This is the operator's side of a hand-held robot pendant, 300 a year, which is carried about a moulding shop, knocked, and hit hard on its stop button. From the middle of the joint with the back shell, whose rim is 170 x 250 mm with 22 mm corners, it holds a touch screen with a 115.2 x 155.2 mm glass, centred at x 14, y -22 and glued by its 126 x 166 mm frame to the back of the face, a stop button at -56, 96 and a key switch at 44, 92 (both for 22 mm panel holes), and a stick-on keypad 30 x 168 mm at -62, -14 whose flat tail goes inside at y 62. Four 2.9 mm tapping screws come through the back at x ±70, y ±110 and stand 10 mm proud of the joint, and a cord bush with a 13 mm neck is gripped between the shells at x -10 on the top edge.

ABS takes knocks and holds tapping screws, so this is a moulded shell, 14 mm deep with a 2.5 mm wall and 1 degree of draft.

Everything opens along the draw. The screen window, 116 x 156, leaves about 0.4 mm round the glass. The two device holes are 22.5 mm, and a 16 x 3 slot passes the keypad's tail and is hidden under the keypad. The core shuts off against the cavity in all of them. The cord's neck lies on the joint, so each shell has half its hole and the mould needs no slide.

Four bosses, 6 mm across at the joint, hang from the face. Their pilot holes taper from about 2.5 to 2.1 mm and are 11.5 mm deep, so the 10 mm of screw never reaches the bottom or marks the front. With the screws coming from behind, the face stays free of heads.

The outer edge is rounded at 3.5 mm for the hand.

The part in CadQuery (millimetres):

```python
"""Pendant front. z is measured from the underside of the whole pendant: the joint with the back shell is at z = 26, the face at z = 40."""

import math
import cadquery as cq

DRAFT = 1  # degrees, on the moulded pieces
LEAN = math.tan(math.radians(DRAFT))

PANEL_HOLE = 22  # IEC 60947-5-1 panel hole
WIDTH, LENGTH, RADIUS = 170, 250, 22
LOWER, UPPER = 26, 14
WALL, EDGE, BOSS = 2.5, 3.5, 15
SCREEN, SCREEN_AT = (116, 156), (14, -22)
STOP = (-56, 96)
MODE = (44, 92)  # mode key
CORD_X, CORD_NECK = -10, 13
PENDANT_BOSSES = [(i * (WIDTH / 2 - BOSS), j * (LENGTH / 2 - BOSS)) for i in (-1, 1) for j in (-1, 1)]


def pegs(spots, z, way, d, length):
    """A drafted boss or core pin from each spot along way, d across at its tip."""
    cone = cq.Solid.makeCone(d / 2 + length * LEAN, d / 2, length, cq.Vector(0, 0, 0), cq.Vector(0, 0, way))
    return cq.Workplane("XY", origin=(0, 0, z)).pushPoints(spots).eachpoint(lambda loc: cone.moved(loc))


def make_pendant_body(wall=0.0):
    """The front of the pendant as a solid; with wall, the room inside it."""
    rim = cq.Sketch().rect(WIDTH - 2 * wall, LENGTH - 2 * wall).vertices().fillet(RADIUS - wall)
    return (
        cq.Workplane("XY", origin=(0, 0, LOWER))
        .placeSketch(rim)
        .extrude(UPPER - wall, taper=DRAFT)
        .faces(">Z")
        .edges()
        .fillet(EDGE - wall)
    )


def make_cord_opening():
    """The opening for the cord's bush as a solid; each shell has one half of it."""
    return (
        cq.Workplane("XZ", origin=(CORD_X, LENGTH / 2, LOWER))
        .circle(CORD_NECK / 2)
        .extrude(2 * WALL, both=True)
    )


top = LOWER + UPPER
(w, length), (x, y) = SCREEN, SCREEN_AT

shell = make_pendant_body().cut(make_pendant_body(WALL)).cut(make_cord_opening())
shell = shell.union(pegs(PENDANT_BOSSES, top, -1, 6, UPPER))
shell = shell.cut(pegs(PENDANT_BOSSES, LOWER, 1, 2.1, UPPER - WALL))

screen = (
    cq.Workplane("XY")
    .box(w, length, UPPER, centered=(True, True, False))
    .edges("|Z")
    .fillet(2)
    .translate((x, y, LOWER))
)
panel_holes = (
    cq.Workplane("XY", origin=(0, 0, LOWER))
    .pushPoints([STOP, MODE])
    .circle((PANEL_HOLE + 0.5) / 2)
    .extrude(UPPER)
)
# for the keypad's tail
tail_slot = cq.Workplane("XY", origin=(-62, 62, LOWER)).rect(16, 3).extrude(UPPER)

result = shell.cut(screen).cut(panel_holes).cut(tail_slot)
```
